Inside a drone motor two 6001 bearings (12 x 28 x 8 mm) sit in one aluminium bore of 27.98 mm. The lower one rests on a lip, and a circlip holds the upper one down. We need the piece that keeps their outer rings apart.

Measured from the lip, the lower bearing ends at 8 mm and the upper one starts at 18 mm. Inside the gap an aluminium sleeve, 16 mm across and 9.97 mm long, turns with the shaft between the inner rings. It is 0.03 mm shorter than the gap on purpose: that difference preloads the bearings, so your piece must hold its length.

The propeller's pull, up to 260 N, passes up through your piece to the circlip. The motor runs warm. It has to drop in by hand after the first bearing. We need 1,200 a year.

Length is what counts here: the ring is 10 mm long, and an error there goes straight into a preload of only 0.03 mm. It is therefore turned, with both faces square to the axis. A general tolerance of ±0.1 mm would be over three times the preload, so the length is 10 ±0.005 mm, with the faces parallel within 0.005 mm, and they are lapped if the lathe can't hold that. An error in the inner sleeve counts just as much: its designer is asked for 9.97 ±0.005 mm, which keeps the preload between 0.02 and 0.04 mm. Aluminium 7075-T6 grows with heat at the same rate as the housing and the inner sleeve, so the 0.03 mm stays as the motor warms up. The preload still eases, because the bore outgrows the steel bearings: a rise of 40 K takes about 0.013 mm off its 0.02 mm squeeze on them, which gives the balls play. Feel a warm motor for play before the 0.03 mm is settled.

The outside is 27.9 mm, which leaves 0.08 mm in the bore for dropping it in by hand. The general ±0.1 mm won't do here either, as a ring of 28 mm would not go in: order the outside as 27.9 +0/−0.1 mm. A bore of 24 mm keeps 4 mm from the turning sleeve all round. The wall between is just under 2 mm and has 159 mm2 of section, so 260 N gives only 1.6 MPa. The outer edges have a 0.3 mm chamfer, which helps the ring enter and keeps burrs there off the bearing faces. The bore's edges are drawn sharp and need deburring too, as a burr there would make the ring longer.

The model, in OpenSCAD:

```openscad
// Outer spacer.

$fn = 96;

BEARING_D = 28;  // 6001
BEARING_W = 8;
BEARING_Z = [31, 49];
RING_EDGE = 0.3;
SPACER_L = BEARING_Z[1] - BEARING_Z[0] - BEARING_W;

module ring(d, bore, length, edge = 0) {
    rotate_extrude()
        polygon([
            [bore / 2, 0],
            [d / 2 - edge, 0],
            [d / 2, edge],
            [d / 2, length - edge],
            [d / 2 - edge, length],
            [bore / 2, length]
        ]);
}

// Tolerances: length ±0.005, faces parallel within 0.005; outside +0/-0.1
ring(BEARING_D - 0.1, BEARING_D - 4, SPACER_L, RING_EDGE);
```
